- Place: upright through a steel box beam, 60 mm high and 40 mm wide with 3 mm walls, which may be drilled to suit. The part stays in the beam for good.
- An M8 bolt passes through and clamps the beam to its neighbour with about 17 kN. The thin walls must not draw together.
- At one end a ground ring sleeve, 12 mm outside, 9 mm bore and 10 mm long, locates the neighbour. It must stand out 4 mm and stay in when the frame is taken apart for transport.
- Both beam faces must end flat, since neighbours lie on them.
- Six per station, 150 a year.

The bolt's force has to go from face to face without touching the beam's walls, so the tube is exactly 60 mm long. It is turned from S235 bar, which welds readily to the beam.

The 9 mm bore clears the M8 bolt and matches the sleeve's bore. At one end a seat of 11.98 mm, 6 mm deep, takes the 12 mm sleeve as a press fit and leaves 4 mm standing out. The seat is reamed after welding, because the heat would distort a finished one. A 0.5 mm lead-in starts the sleeve, and a short cone joins seat and bore.

With 22 mm outside, the section round the seat is 267 mm². It carries 17 kN at 64 MPa, far below yield. Each end has a 3 mm chamfer. The weld fills it and is dressed flush, so both neighbours lie flat.

CAD program (build123d, mm):

```python
"""Long locating tube."""

import math
from build123d import *

Z = Vector(0, 0, 1)
CLEAR = {3: 3.4, 4: 4.5, 5: 5.5, 6: 6.6, 8: 9}
LEAD_IN = 0.5
PRESS = {"pivot": 0.026, "hub": 0.028, "grip": 0.08, "dowel": 0.02, "bush": 0.08, "boot": 1.6, "ring": 0.6}  # a seat is so much under what it holds
CRUSH_D = 22
RING_DOWEL = (9, 12, 10)
RING_DOWEL_SEAT = 6
ROBOT_BEAM_H = 60


def facing(point, way):
    return Location(Plane(origin=point, z_dir=way))


def outline(*corners):
    """A face through corners (u, v), or (u, v, radius) where they are round."""
    points, turns = [Vector(c[0], c[1]) for c in corners], []
    for k, (corner, point) in enumerate(zip(corners, points)):
        radius = corner[2] if len(corner) > 2 else 0
        back, ahead = (points[k - 1] - point).normalized(), (points[(k + 1) % len(points)] - point).normalized()
        half = math.radians(back.get_angle(ahead)) / 2
        crown = point + (back + ahead).normalized() * (radius / math.sin(half) - radius) if radius else None
        turns.append((point + back * (radius / math.tan(half)), crown, point + ahead * (radius / math.tan(half))))
    with BuildSketch() as sketch:
        with BuildLine():
            for k, (start, crown, end) in enumerate(turns):
                if (start - turns[k - 1][2]).length > 1e-6:
                    Line(turns[k - 1][2], start)
                if crown is not None:
                    ThreePointArc(start, crown, end)
        make_face()
    return sketch.sketch


def turned(*corners):
    """Revolves a half section of (radius, z) corners about z."""
    revolve(Plane.XZ * outline(*corners), Axis.Z)


def boss(d, points, way, height, mode=Mode.ADD):
    with Locations(*[facing(p, way) for p in points]):
        Cylinder(d / 2, height, align=(Align.CENTER, Align.CENTER, Align.MIN), mode=mode)


def drill(d, points, way, depth):
    boss(d, points, way, depth, Mode.SUBTRACT)


def seat(d, points, way, depth):
    """A fitted bore with its lead-in."""
    drill(d, points, way, depth)
    with Locations(*[facing(p, way) for p in points]):
        Cone(d / 2 + LEAD_IN, d / 2, LEAD_IN, align=(Align.CENTER, Align.CENTER, Align.MIN), mode=Mode.SUBTRACT)


def crush_tube(length):
    """Welded through a beam, so that its bolt can't draw the walls together; the welds fill the chamfers and are dressed flush."""
    bore, r, groove = CLEAR[8] / 2, CRUSH_D / 2, 3
    turned((bore, 0), (r - groove, 0), (r, groove), (r, length - groove), (r - groove, length), (bore, length))


def locating_tube(length, d, depth):
    """A crush tube whose upper end takes a ring dowel; that seat is reamed after welding."""
    crush_tube(length)
    floor, bore = length - depth, CLEAR[8] / 2
    seat(d, [(0, 0, length)], -Z, depth)
    with Locations(facing((0, 0, floor), -Z)):
        Cone(d / 2, bore, 0.9, align=(Align.CENTER, Align.CENTER, Align.MIN), mode=Mode.SUBTRACT)


with BuildPart() as tube:
    locating_tube(ROBOT_BEAM_H, RING_DOWEL[1] - PRESS["dowel"], RING_DOWEL_SEAT)

result = tube.part
```
